- Diagonal between two neighbouring legs of a feed bin, to stop it swaying in wind.
- Datum: the middle of the bay, heights from the pad.
- Leg holes for 8 mm bolts lie 689 mm to either side: one end at height 922, the other at 1,903.
- The legs' inner faces are flat over a width of 47 mm and turned 30° from the plane of the bay. The brace lies directly on them; a brace from the next bay goes over it on the same bolt.
- A second diagonal crosses on the inner side, flat against this one, with a shared bolt at height 1,412.
- Wind puts up to 2.6 kN along it, as pull or push.
- Outdoors, 6,000 a year.

Pull alone would need only a strap, but wind also pushes. A flat strip 34 × 2 mm has an I of 23 mm⁴ and would buckle at about 66 N over the 846 mm from leg to crossing. So I fold a 28 mm flange along one edge and make it an angle, in 2 mm galvanised DX51D, cut and bent.

The flange points outward, because the other diagonal lies flat on the inner face. It stops 50 mm short of the end bends, measured across the bay, so that the web can be folded there.

Each end is a tab bent by 30°, to lie flat on its leg. The bend line is upright although the brace slopes, since that is how the leg's face stands. At the bolt hole, 25 × 2 mm of steel is left, so 2.6 kN gives 52 MPa.

CAD program (FreeCAD, mm):

```python
"""Front brace. The origin is on the bin's axis at the pad; x runs out through the middle of the bay, z up."""

import FreeCAD as App
import Part
from FreeCAD import Vector
from math import atan, cos, radians, sin, tan


def sind(a): return sin(radians(a))


def cosd(a): return cos(radians(a))


def tand(a): return tan(radians(a))


SHELL_T = 1
LIGHT_T = 2
HOLE_D = 9
WALL_R = 1371.5
WAVE_DEPTH = 12.7
CREST_R = WALL_R + (WAVE_DEPTH + SHELL_T) / 2
BRACE_W, BRACE_FLANGE, BRACE_LOW, BRACE_HIGH, BRACE_KNEE, BRACE_END = 34, 28, 922, 1903, 20, 15
CHORD_X, CHORD_Y = CREST_R * cosd(30) + BRACE_KNEE * sind(30), CREST_R * sind(30) - BRACE_KNEE * cosd(30)


def prism(points, t):
    return Part.Face(Part.makePolygon(points + points[:1])).extrude(Vector(0, 0, t))


def fold(a, b, angle, t, width, slant=0):
    """Bends the edge a-b of a flat, which lies on its right, and adds a flange with rounded outer corners."""
    length = (b - a).Length
    axis = 2 * t if angle > 0 else -t
    section = Part.makePolygon([
        Vector(0, 0, 0), Vector(length, 0, 0), Vector(length, 0, t), Vector(0, 0, t), Vector(0, 0, 0)
    ])
    bend = Part.Face(section).revolve(Vector(0, 0, axis), Vector(angle, 0, 0), abs(angle))

    flange = prism(
        [Vector(0, 0, 0), Vector(length, 0, 0), Vector(length + slant, width, 0), Vector(slant, width, 0)], t
    )
    corners = [e for e in flange.Edges if e.CenterOfMass.y > width - 0.01 and e.Length < t + 0.01]
    flange = flange.makeFillet(5, corners)
    flange.Placement = App.Placement(
        Vector(0, axis * sind(angle), axis * (1 - cosd(angle))), App.Rotation(Vector(1, 0, 0), angle)
    )

    folded = bend.fuse(flange)
    folded.Placement = App.Placement(a, App.Rotation(Vector(1, 0, 0), b - a))
    return folded


layer = 0
way = 1

t = LIGHT_T
rise = -way * (BRACE_HIGH - BRACE_LOW) / 2 / (CHORD_Y + BRACE_KNEE)
c, h, tab = CHORD_Y - (layer + 2) * t * tand(15), BRACE_W / 2 / cos(atan(rise)), BRACE_KNEE + BRACE_END
web = App.Placement(
    Vector(CHORD_X - layer * t, 0, (BRACE_LOW + BRACE_HIGH) / 2),
    App.Rotation(Vector(0, -1, 0), Vector(0, 0, 1), Vector(-1, 0, 0)),
)

part = prism(
    [Vector(-c, -c * rise - h), Vector(c, c * rise - h), Vector(c, c * rise + h), Vector(-c, -c * rise + h)], t
)
for s in (1, -1):
    part = part.fuse(
        fold(Vector(s * c, s * (c * rise + h)), Vector(s * c, s * (c * rise - h)), 30, t, tab, -rise * tab)
    )
a, b = [Vector(x, x * rise + h) for x in (50 - c, c - 50)]
part = part.fuse(fold(a, b, -way * 90, t, BRACE_FLANGE))

part = part.cut(Part.makeCylinder(HOLE_D / 2, 6 * t, Vector(0, 0, -3 * t)))
part.Placement = web
for angle in (30, -30):
    out = Vector(cosd(angle), sind(angle), 0)
    for z in (BRACE_LOW, BRACE_HIGH):
        part = part.cut(Part.makeCylinder(HOLE_D / 2, 6 * t, out * (CREST_R - 3 * t) + Vector(0, 0, z), out))

result = part.removeSplitter()
Part.show(result)
```
